On both ends of each of a stator's twelve teeth, a piece has to keep the winding off the steel's edge and the rotor, and at one end of the tooth also hold the pins to which the coil's ends are soldered; that makes 1,440,000 a year, all alike, in a class F winding. Measured from the motor's axis and from the stack's end face, the tooth is 4 mm wide and spreads to a shoe that is 7.3 mm wide at 17.5 mm and 6.8 mm at 16.6 mm, the bore's radius is 16.5 mm, the coil lies between 17.7 and 23.9 mm and stands 2.8 mm high at its inner end, and the housing begins at 27.6 mm. Paper 0.2 mm thick lines the slots, and the first turns fold its ends over this piece, so that it parts the wire from the steel's edge at the tooth's flanks. The steel offers two 1.25 mm holes, 2.4 mm apart at 26.4 mm; two barbed pins of 0.8 mm stand 2.8 mm apart at 25.05 mm, and a circuit board rests 4.8 mm above the stack.

Soldering heats the pins while they stand in this piece, and a class F winding keeps it hot for years. PPS with 40% glass bears both and moulds well in thin sections.

The saddle is as wide as the tooth, 0.8 mm high, with edges rounded to 0.4 mm so that the wire doesn't bend over a corner. Toward the rotor a cheek 3 mm high stands just above the coil's inner end, and its face stays 0.1 mm outside the bore. Two pegs, 1.1 mm thick and 2 mm long, locate the piece until the coil traps it.

Behind the coil a block 3.2 mm high has two holes of 0.71 mm, into which the barbed pins are pressed 2.4 mm deep. A post between them rises to 4.8 mm and carries the board. The saddle ends at 27 mm, so a gate mark on its outer end has 0.6 mm before it would meet the housing. The parting face is the one that lies on the stack.

The model, in FreeCAD:

```python
"""Tooth insulator."""

import math
import FreeCAD as App
import Part
from FreeCAD import Vector

TOOTH_W = 4
SHOE_BACK = 17.5
YOKE_FACE = 24.1
PEG_D = 1.1
PEG_H = 2
PEG_PITCH = 2.4
PEG_OUT = 26.4
SADDLE_H, SADDLE_R, SADDLE_END, CHEEK_W, CHEEK_T, CHEEK_H, INSULATOR_DRAFT = 0.8, 0.4, 27, 6.8, 0.9, 3, 0.6  # the saddle ends 0.6 short of the frame, which leaves room for its gate's vestige
TERMINAL_W, TERMINAL_T, TERMINAL_H, STANDOFF_W, STANDOFF_H = 4.6, 1.9, 3.2, 1.1, 4.8
COIL_PIN_D = 0.8
COIL_PIN_GRIP = 0.09
COIL_PIN_PITCH = 2.8
COIL_PIN_DEPTH = 2.4
COIL_PIN_OUT = YOKE_FACE + TERMINAL_T / 2


def drafted_block(y, size, height):
    """A block on z = 0, centred on (0, y), whose four sides lean in by the draft."""
    a, b = size[0] / 2, size[1] / 2
    inset = height * math.tan(math.radians(INSULATOR_DRAFT))
    block = Part.makeWedge(-a, 0, -b, -b + inset, -a + inset, a, height, b, b - inset, a - inset)
    block.rotate(Vector(0, 0, 0), Vector(1, 0, 0), 90)
    block.translate(Vector(0, y, 0))
    return block


def make_tooth_insulator():
    """Lies on one end of a tooth: a saddle for the wire, a cheek toward the rotor, and a block for two pins."""
    start = SHOE_BACK - CHEEK_T / 2
    saddle = Part.makeBox(TOOTH_W, SADDLE_END - start, SADDLE_H, Vector(-TOOTH_W / 2, start, 0))
    shoulders = [e for e in saddle.Edges
                 if abs(e.CenterOfMass.z - SADDLE_H) < 1e-4 and abs(abs(e.CenterOfMass.x) - TOOTH_W / 2) < 1e-4]
    saddle = saddle.makeFillet(SADDLE_R, shoulders)

    solids = []
    for y, size, height in ((SHOE_BACK - CHEEK_T / 2, (CHEEK_W, CHEEK_T), CHEEK_H), (COIL_PIN_OUT, (TERMINAL_W, TERMINAL_T), TERMINAL_H), (COIL_PIN_OUT, (STANDOFF_W, TERMINAL_T), STANDOFF_H)):
        solids.append(drafted_block(y, size, height))

    for side in (-1, 1):
        peg = Part.makeCylinder(PEG_D / 2, PEG_H, Vector(side * PEG_PITCH / 2, PEG_OUT, -PEG_H))
        tip = [e for e in peg.Edges if abs(e.CenterOfMass.z + PEG_H) < 1e-4]
        solids.append(peg.makeChamfer(0.2, tip))

    part = saddle.multiFuse(solids).removeSplitter()

    for side in (-1, 1):
        part = part.cut(Part.makeCylinder((COIL_PIN_D - COIL_PIN_GRIP) / 2, COIL_PIN_DEPTH,
                                          Vector(side * COIL_PIN_PITCH / 2, COIL_PIN_OUT, TERMINAL_H - COIL_PIN_DEPTH)))
    return part.removeSplitter()


result = make_tooth_insulator()
Part.show(result)
```
